At the top of a walking robot's torso, one piece ties the two shoulders together, carries the neck and takes the hoist from which the robot hangs, 75 kg with its load. From the middle of its underside, with x forward, it rests on two upright shoulder plates with M4 threads at x = ±35 and y = ±143 mm; the neck post, 42 mm across with a 25 mm pilot and four M4 threads on a 33 mm circle, stands at x = -35 and lets cables through. Two M8 lifting eyes with 20 mm collars go at y = ±126, where the torso shell has 22 mm openings and its outer surface lies 25 mm above that underside; the shoulder drives end 3 mm below it. Fifty are needed a year.

The drives leave no room for ribs underneath, so the deck is a flat 8 mm plate, and all height goes upward. It is milled from 6061-T6, which leaves the two eye bosses in one piece with it.

The bosses are 20 mm across and rise to 26 mm, so that the eyes' collars sit just at the shell's surface and the shell carries nothing.

The eyes are close to the shoulder plates, and that keeps bending small: 368 N each, 17 mm inside the screws, is 6.3 N m. Beside the windows about 28 mm of width remains, which gives some 21 MPa.

Those windows, 64 by 76 mm with 12 mm corners, take out weight. The rear edge runs out from the shoulders to a 28 mm radius round the neck. There a through bore centres the post and passes the cables.

The part in CadQuery (millimetres):

```python
"""Top deck."""

import math
import cadquery as cq

SHOULDER_SPAN = 416
RIGHT, LEFT = 1, -1
SIDES = {RIGHT: "right", LEFT: "left"}
LEAD = 0.5
CLEAR = {2.5: 2.9, 3: 3.4, 4: 4.5, 5: 5.5, 6: 6.6}  # ISO 273 medium


def polar(radius, angle, centre=(0, 0)):
    return (centre[0] + radius * math.cos(math.radians(angle)), centre[1] + radius * math.sin(math.radians(angle)))


def bolt_circle(pcd, count, start=0, centre=(0, 0)):
    return [polar(pcd / 2, start + 360 * k / count, centre) for k in range(count)]


SMALL_MOUNT_Z = 12
PLATE = 8
ARM_PLATE = 6
ARM_REACH = 54
TORSO_SEAM_X = 0
SHOULDER_OUTPUT_Y = SHOULDER_SPAN / 2 - ARM_REACH
SHOULDER_PLATE_THICK, SHOULDER_PLATE_WIDTH, SHOULDER_SCREWS_X = 10, 84, (-35, 35)
SHOULDER_PLATE_Y = SHOULDER_OUTPUT_Y - SMALL_MOUNT_Z + ARM_PLATE
EYE_BOLT_Y, EYE_BOSS = 126, 26
NECK_PILOT = 25
NECK_PCD = 33
NECK_AT = (-35, 0)


def outline(*circles):
    """Arcs (x, y, radius) joined by tangents, anticlockwise."""
    tangents = []
    for (x0, y0, r0), (x1, y1, r1) in zip(circles, circles[1:] + circles[:1]):
        normal = math.degrees(math.atan2(y1 - y0, x1 - x0) - math.acos((r0 - r1) / math.hypot(x1 - x0, y1 - y0)))
        tangents.append((polar(r0, normal, (x0, y0)), polar(r1, normal, (x1, y1)), normal))
    sketch = cq.Workplane("XY").moveTo(*tangents[-1][1])
    for k, (x, y, r) in enumerate(circles):
        before = tangents[k - 1][2]
        leave, onward, after = tangents[k]
        turn = (after - before) % 360
        sketch = sketch.threePointArc(polar(r, before + turn / 2, (x, y)), leave).lineTo(*onward)
    return sketch.close()


SHOULDER_FEET = [(x, side * (SHOULDER_PLATE_Y - SHOULDER_PLATE_THICK / 2)) for side in SIDES for x in SHOULDER_SCREWS_X]
EYE_BOLTS = [(TORSO_SEAM_X, side * EYE_BOLT_Y) for side in SIDES]

x, y = SHOULDER_PLATE_WIDTH / 2 - 3, SHOULDER_PLATE_Y - 3
deck = outline((x, -y, 3), (x, y, 3), (-x, y, 3), (*NECK_AT, 28), (-x, -y, 3)).extrude(PLATE)

# Neck pilot with its lead-in, neck screws and shoulder screws
deck = (
    deck.faces(">Z").workplane(origin=(0, 0, 0))
    .pushPoints([NECK_AT]).cskHole(NECK_PILOT, NECK_PILOT + 2 * LEAD, 90)
)
deck = (
    deck.faces(">Z").workplane(origin=(0, 0, 0))
    .pushPoints(bolt_circle(NECK_PCD, 4, 0, NECK_AT) + SHOULDER_FEET).hole(CLEAR[4])
)

# Eye bolt bosses
deck = (
    deck.faces(">Z").workplane(origin=(0, 0, 0))
    .pushPoints(EYE_BOLTS).circle(20 / 2).extrude(EYE_BOSS - PLATE)
)
deck = deck.faces(">Z").workplane(origin=(0, 0, 0)).pushPoints(EYE_BOLTS).hole(8)

# Windows
windows = (
    cq.Workplane("XY")
    .pushPoints([((30 - 34) / 2, side * (28 + 104) / 2) for side in SIDES])
    .rect(30 + 34, 104 - 28)
    .extrude(PLATE)
    .edges("|Z").fillet(12)
)

result = deck.cut(windows)
```
